In the robot's camera boom, two uprights stand between an upper and a lower chord with no diagonal between them. When a wing bounces, that panel racks with about 100 N. We want a cross member that makes the uprights bend less.

The uprights are 25.4 mm square aluminium tubes, 320 mm apart from centre to centre. Datum is the lower chord's axis; the member sits 77 mm above it, level, and the upper chord is 175 mm above. Both joints are permanent. The boom is lifted by hand, so every gram counts. It lives outdoors, and no closed space may burst or blow out during joining. Yearly quantity 50.

The member spans the 294.6 mm between the uprights' faces. I give it their own width, 25.4 mm square, so its faces lie flush and the weld runs round all four sides.

Strength hardly matters. As an upper bound, 100 N on half the length is 15 N m, and with a 1.6 mm wall the tube takes that with 13 MPa. The thin wall is therefore right for weight. 6061 welds to the uprights and can stay bare outdoors.

Welding shuts both ends, and the hot air inside would blow through the last of the seam. A 4 mm hole through the middle lets it out, and later lets condensation drain. The ends are plain square saw cuts.

CAD program (build123d, mm):

```python
"""Mid bar. The origin is its middle, 77 mm above the lower chord's axis; z runs along the bar, and y is up, so that the hole drains."""

import math
from build123d import *

UP = (0, 0, 1)
AFT = (1, 0, 0)
RIGHT = (0, 1, 0)
ON_BASE = (Align.CENTER, Align.CENTER, Align.MIN)
BOOM_W = 25.4
BOOM = (BOOM_W, BOOM_W, 1.6)
VENT_D = 4
UPRIGHT_YS = (200, 520)


def tan(angle):
    return math.tan(math.radians(angle))


def at(x, y, z, axis=UP, across=None):
    """A place whose z lies along axis, and whose x along across."""
    return Location(Plane((x, y, z), x_dir=across or (RIGHT if axis[0] else AFT), z_dir=axis))


def peg(d, length, *places, mode=Mode.ADD):
    """Adds a cylinder that stands on each place."""
    with Locations(*places or [(0, 0, 0)]):
        Cylinder(d / 2, length, align=ON_BASE, mode=mode)


def drill(d, length, *places):
    peg(d, length, *places, mode=Mode.SUBTRACT)


def tube(stock, low, high, mitres=(0, 0), across=(), through=(), radius=0):
    """Box tube along z. Mitres tilt the ends about x; holes (z, diameter) run across (x) or through (y)."""
    w, h, wall = stock
    with BuildPart() as bar:
        with BuildSketch(Plane.XY.offset(low - h)):
            for size, corner, mode in ((0, radius, Mode.ADD), (2 * wall, radius - wall, Mode.SUBTRACT)):
                if corner > 0:
                    RectangleRounded(w - size, h - size, corner, mode=mode)
                else:
                    Rectangle(w - size, h - size, mode=mode)
        extrude(amount=high - low + 2 * h)
        split(bisect_by=Plane((0, 0, low), z_dir=(0, -tan(mitres[0]), 1)), keep=Keep.TOP)
        split(bisect_by=Plane((0, 0, high), z_dir=(0, -tan(mitres[1]), 1)), keep=Keep.BOTTOM)
        for d in {d for _, d in across}:
            drill(d, w, *[at(-w / 2, 0, z, AFT) for z, size in across if size == d])
        for d in {d for _, d in through}:
            drill(d, h, *[at(0, -h / 2, z, RIGHT) for z, size in through if size == d])
    return bar.part


half = (UPRIGHT_YS[1] - UPRIGHT_YS[0] - BOOM_W) / 2

result = tube(BOOM, -half, half, through=[(0, VENT_D)])
```
